Each year 5,000 of these wheels take the drive from a micro servo's motor, at up to 6,300 rpm and 7.5 N·mm, in grease. The driving pinion has 7 teeth of module 0.3 at 20°, shifted +0.4, 2.91 mm over the tips, with its axis 5.70 mm away. The wheel is fixed on an 8-tooth pinion of the same module, shifted +0.45, whose teeth are turned down to 2.5 mm below a shoulder of full 3.24 mm teeth; that pinion's 1.0 mm bore runs on a pin with 0.02 mm of play and must keep its size. Counted from the wheel's underside, the housing is 0.2 mm below and the next wheel 1.15 mm above, and end play can take up 0.2 mm of the upper gap.

At 5.70 mm from a 7-tooth pinion the wheel has 31 teeth, shifted −0.4 to match. The force on a tooth is 7.5 / 4.65 = 1.6 N. On a 0.8 mm face that is 1.6 / (0.8 × 0.3) = 7 MPa before a form factor of about 3, so brass C360 is strong enough, and it turns and hobs easily. A thickness of 0.8 mm leaves 0.35 mm to the next wheel, more than the end play uses.

The hole is broached to the shape of the pinion's turned-down teeth and grips their flanks with 0.02 mm of interference. A round hole would press inward on the pinion and close its running bore. A countersink on the upper side leads the pinion in. The teeth are thinned for 0.04 mm of backlash, which this fast mesh needs to run freely.

The model, in CadQuery:

```python
"""First wheel."""

import math
import cadquery as cq

MODULE, HOB_TIP_R = 0.3, 0.06
PRESSURE_ANGLE = 20
FAST_LASH = 0.04
FIRST_WHEEL = dict(teeth=31, shift=-0.4, outside=9.66, backlash=FAST_LASH)
FIRST_PINION = dict(teeth=8, shift=0.45, outside=3.24, backlash=0, seat=2.5, pilot=2)
THIN_WHEEL = 0.8
FLANK_PRESS = 0.02
SMALL_LEAD_IN = 0.15


def tan(degrees):
    return math.tan(math.radians(degrees))


def polar(radius, degrees):
    return radius * math.cos(math.radians(degrees)), radius * math.sin(math.radians(degrees))


def root_d(gear):
    return MODULE * (gear["teeth"] - 2.5 + 2 * gear["shift"])


def half_tooth(gear, radius):
    """Half the angle that the hob leaves of a tooth at this radius: involute flank, undercut and root fillet."""
    pitch_r, root_r = MODULE * gear["teeth"] / 2, root_d(gear) / 2
    half = MODULE * (math.pi / 4 + gear["shift"] * tan(PRESSURE_ANGLE)) - gear["backlash"] / 2
    corner = half + (pitch_r - root_r) * tan(PRESSURE_ANGLE) + HOB_TIP_R * tan(45 - PRESSURE_ANGLE / 2)
    # the hob's edge, along the pitch line and from the axis: round corner, then straight flank
    edge = [(corner - u, root_r + HOB_TIP_R - v) for v, u in (polar(HOB_TIP_R, a) for a in range(91 - PRESSURE_ANGLE))]
    edge += [(edge[-1][0] - rise * tan(PRESSURE_ANGLE), edge[-1][1] + rise) for rise in (k * MODULE / 100 for k in range(225))]
    passing = [(u, v, math.sqrt(abs(radius**2 - v**2))) for u, v in edge if v < radius + 1e-9]
    return math.degrees(min(u / pitch_r - abs(math.atan(s / v) - s / pitch_r) for u, v, s in passing))


def tooth_angles(gear):
    """The first tooth lies on +x, unless the gear has a phase."""
    return [gear.get("phase", 0) + 360 * k / gear["teeth"] for k in range(gear["teeth"])]


def teeth(gear):
    tip, root, step = gear["outside"] / 2, root_d(gear) / 2, 360 / gear["teeth"]
    flank = [(r, half_tooth(gear, r)) for r in (root + (tip - root) * (k / 8) ** 2 for k in range(9))]
    at_root, at_tip = flank[0][1], flank[-1][1]
    section = cq.Workplane("XY").moveTo(*polar(root, tooth_angles(gear)[0] - at_root))
    for middle in tooth_angles(gear):
        rising = [polar(r, middle - angle) for r, angle in flank]
        falling = [polar(r, middle + angle) for r, angle in reversed(flank)]
        section = (
            section.spline(rising[1:], includeCurrent=True)
            .threePointArc(polar(tip, middle), polar(tip, middle + at_tip))
            .spline(falling[1:], includeCurrent=True)
            .threePointArc(polar(root, middle + step / 2), polar(root, middle + step - at_root))
        )
    return section.close()


def socket_corners(gear, across, play):
    """The broach for a gear's teeth, turned down to that diameter. They bear on their flanks; tips and roots stand clear."""
    inner, outer = gear["pilot"] / 2 + 0.03, across / 2 + 0.05
    flank = [(r, half_tooth(gear, r) + math.degrees(play / 2 / r)) for r in (inner + (outer - inner) * k / 5 for k in range(6))]
    groove = [*[(r, -angle) for r, angle in flank], *reversed(flank)]
    return [polar(r, middle + angle) for middle in tooth_angles(gear) for r, angle in groove]


gear = FIRST_WHEEL
thickness = THIN_WHEEL
mate = FIRST_PINION

socket = cq.Workplane("XY").polyline(socket_corners(mate, mate["seat"], -FLANK_PRESS)).close().extrude(thickness)

result = (
    teeth(gear)
    .extrude(thickness)
    .faces(">Z")
    .workplane(origin=(0, 0, thickness))
    .cskHole(mate["pilot"], mate["seat"] + 2 * SMALL_LEAD_IN, 120)
    .cut(socket)
)
```
